- Job: carry one front swivel caster of a low warehouse robot. The part closes the top of an upright steel tube that stands on the robot's base plate, with the caster inside the tube.
- Datum: the tube's axis and its top edge. The tube is S355, 150 outside and 140 inside.
- The caster's top plate, 100 × 80 × 9, bears on the part from below. It has four 9 mm holes at 80 × 60 and comes with M8 × 20 screws.
- The screws can be reached only from below.
- Load: up to 5.5 kN upwards in a hard stop, brought in through a swivel race 70 across. It pushes the part off the tube.
- Indoors, dry.
- 800 a year.

The caster pushes this part away from its tube, so the joint has to carry the whole load. I make it a disc of 10 mm S355, laser cut and welded on. At 144 across it rests 2 mm on the tube's wall and leaves 3 mm of rim for a fillet weld all round. About 450 mm of weld for 5.5 kN is light work.

As a plate held at its rim and loaded on the 70 race, the disc bends with about 510 N mm per mm, and 6 × 510 / 10² gives 31 MPa. The centre hole of 18 may double that locally.

No nut can be held above, so the four holes at 80 × 60 are tapped M8. A 20 screw passes the caster's 9 mm plate and fills all 10 mm of thread. The threads are cut in a jig after welding, so that heat and spatter can't spoil them.

The model, in build123d:

```python
"""Pot lid."""

from build123d import *

CASTER_BOLTS = (80, 60)
LID_D = 144
LID_T = 10
UNDER = (Align.CENTER, Align.CENTER, Align.MAX)
CUT = Mode.SUBTRACT
QUARTERS = [(1, -1), (-1, -1), (1, 1), (-1, 1)]


def corners_of(length, width, x=0, y=0):
    return [(x + i * length / 2, y + j * width / 2) for i, j in QUARTERS]


def raised(points, z):
    return [(x, y, z) for x, y in points]


def bore(d, depth):
    Cylinder(d / 2, depth, align=UNDER, mode=CUT)


with BuildPart() as part:
    with BuildSketch():
        Circle(LID_D / 2)
        Circle(9, mode=CUT)
    extrude(amount=LID_T)
    with Locations(*raised(corners_of(*CASTER_BOLTS), LID_T)):
        bore(8, LID_T)

result = part.part
```
